A heavy pendulum swings 30 degrees each way between two frame bars, on one of these pivots at each side. Datum: the floor of a round recess in the bar, 15 mm across and 1 deep, with z toward the pendulum. A 5.5 mm hole runs on through the remaining 6 mm of bar, for an M5 screw. The pendulum's polymer bush, bore 10, has its flange's face at z = 13 and ends at z = 18. A battery lies behind; stay below z = 19. One pivot also centres a gear wheel, bore 15, from z = 1 to 6.9, which must be able to turn a little on it. When the hop drive strikes, each pivot takes 0.6 kN across, at the bush. A landing on the side gives 0.8 kN along it. Ten a year.

The blow decides the joint with the bar: 0.6 kN at 15.4 mm is 9 N m, trying to tip the pivot out of its recess. So the foot is as wide as the recess allows, a collar of 14.96 mm, and one M5 screw draws its flat face down. I estimate that the joint stays shut to 12 N m.

The collar keeps that diameter up to z = 12.8. It thereby serves as the wheel's pilot, and its end is the thrust shoulder, 0.2 mm from the bush's flange. There 0.8 kN on 83 mm² is 10 MPa. A journal of 9.94 mm goes on to z = 17.8, inside the bush and short of the battery.

I turn it from 7075-T6, for a strong thread in a small piece, with journal and collar in one chucking so that they run true. Hard anodising gives the polymer bush a surface that doesn't wear. A layer of 0.04 mm adds as much to a diameter, which is all the play that the collar has in recess and wheel. So I turn journal and collar 0.04 mm under the sizes given here, which hold for the finished pivot, and have the thread plugged in the bath.

The part in CadQuery (millimetres):

```python
"""Trunnion. One M5 screw draws z = 0 into the side bar's seat; the joint stays shut to 12 N m, and the blow gives 9."""

import cadquery as cq

M5_TAP = (5, 0.8, 7.5, 9.5)
PIVOT_D = 10
PIVOT_FLANGE_T = 1
PIVOT_L = 5
WHEEL_BORE = 15
SLIP_FIT = 0.04
JOURNAL_PLAY = 0.06
LEAD_IN = 0.3
PLATE = 6
FRAME_Y = 59
REBATE = 1
END_FLOAT = 0.2  # between the collar's end and the bush's flange
CHEEK_Y = 40
TRUNNION_L = FRAME_Y + REBATE - CHEEK_Y - PLATE - PIVOT_FLANGE_T - END_FLOAT


def turned(*points):
    """A solid of revolution about z through (radius, height) points."""
    return cq.Workplane("XZ").polyline(points).close().revolve(360, (0, 0, 0), (0, 1, 0))


def tapped_hole(d, pitch, tapped, drilled):
    core = d - pitch
    return turned((0, 0), (0, drilled + 0.3 * core), (core / 2, drilled), (core / 2, tapped), (d / 2, tapped), (d / 2, 0))


def trunnion_profile():
    """(radius, z) from the journal's end to the collar, which is also the wheel's pilot."""
    journal, collar, end = (PIVOT_D - JOURNAL_PLAY) / 2, (WHEEL_BORE - SLIP_FIT) / 2, TRUNNION_L + PIVOT_L
    return [(journal - LEAD_IN, end), (journal, end - LEAD_IN), (journal, TRUNNION_L), (collar - LEAD_IN, TRUNNION_L), (collar, TRUNNION_L - LEAD_IN), (collar, LEAD_IN)]


pin = turned((0, TRUNNION_L + PIVOT_L), *trunnion_profile(), ((WHEEL_BORE - SLIP_FIT) / 2 - LEAD_IN, 0), (0, 0))

result = pin.cut(tapped_hole(*M5_TAP))
```
